- Left upright of a doorway gate that clamps between the jambs. It also acts as the spring behind the upper jamb pad.
- Heights are from its lower end. Caps add 5 mm at each end, and the gate is 760 mm high.
- Inner face: a hollow rail, 30 mm high and 20 mm deep, joins with its centre at 55 mm. The gate is heated after joining, and the rail must breathe through this part.
- Outer face: 12 mm steel sleeves turn and slide in it at 50 and 700 mm. Their screws reach 27.5 mm in from that face.
- Front to back at 731 mm: the latch's 4 mm wire pivot. A piece 10 mm across and 17 mm long turns with it inside. When hanging, the latch straddles the post with 24 mm between its arms.
- Load: 220 N inward at 700 mm, with a give of about 0.03 mm/N above the rail.
- 30,000 a year; the whole gate may weigh 4 kg.

Two neighbours set the section. The screws need 27.5 mm of hidden depth, and the latch needs more than 17 mm inside but less than 24 mm outside. A 30 × 20 mm steel tube with a 1.2 mm wall gives 28.8 mm to the far wall and 17.6 mm inside, and leaves the hanging latch 2 mm clear on each side.

At the rail's top the load makes 220 × 630 / 903 = 153 MPa, well under the 355 MPa yield of S355. The post gives 0.031 mm/N.

It is sawn to 750 mm and drilled in a jig. The 12.4 mm guide holes go through the outer wall only, and still clear the 12 mm sleeves after a 0.07 mm powder coat. A 4 mm hole in the inner wall vents the rail. The 4.5 mm pivot hole passes through front and back in line.

CAD program (CadQuery, mm):

```python
"""Latch post."""

import cadquery as cq

HEIGHT = 760
TUBE_W = 30
TUBE_D, TUBE_R, TUBE_WALL = 20, 2, 1.2  # depth, corner and wall of posts and rail
RAIL_Z = 60
MOUNT_INSET = 55  # spindle axes from floor and top
GUIDE_HOLE, VENT_HOLE = 12.4, 4
PIVOT_DROP, PIVOT_HOLE = 24, 4.5
CAP_T = 5
POST_L = HEIGHT - 2 * CAP_T
MOUNT_Z = (MOUNT_INSET, HEIGHT - MOUNT_INSET)
PIVOT_Z = HEIGHT - PIVOT_DROP


def frame_tube(length):
    bore = (
        cq.Workplane("XY")
        .rect(TUBE_W - 2 * TUBE_WALL, TUBE_D - 2 * TUBE_WALL)
        .extrude(length)
        .edges("|Z")
        .fillet(TUBE_R - TUBE_WALL)
    )
    return (
        cq.Workplane("XY")
        .rect(TUBE_W, TUBE_D)
        .extrude(length)
        .edges("|Z")
        .fillet(TUBE_R)
        .cut(bore)
    )


def make_hinge_post():
    """The +x wall guides the nuts; the hole opposite vents the rail."""
    guides = (
        cq.Workplane("YZ")
        .pushPoints([(0, z - CAP_T) for z in MOUNT_Z])
        .circle(GUIDE_HOLE / 2)
        .extrude(TUBE_W)
    )
    vent = (
        cq.Workplane("YZ")
        .center(0, RAIL_Z - CAP_T)
        .circle(VENT_HOLE / 2)
        .extrude(-TUBE_W)
    )
    return frame_tube(POST_L).cut(guides).cut(vent)


pivot = (
    cq.Workplane("XZ")
    .center(0, PIVOT_Z - CAP_T)
    .circle(PIVOT_HOLE / 2)
    .extrude(TUBE_D, both=True)
)

result = make_hinge_post().cut(pivot)
```
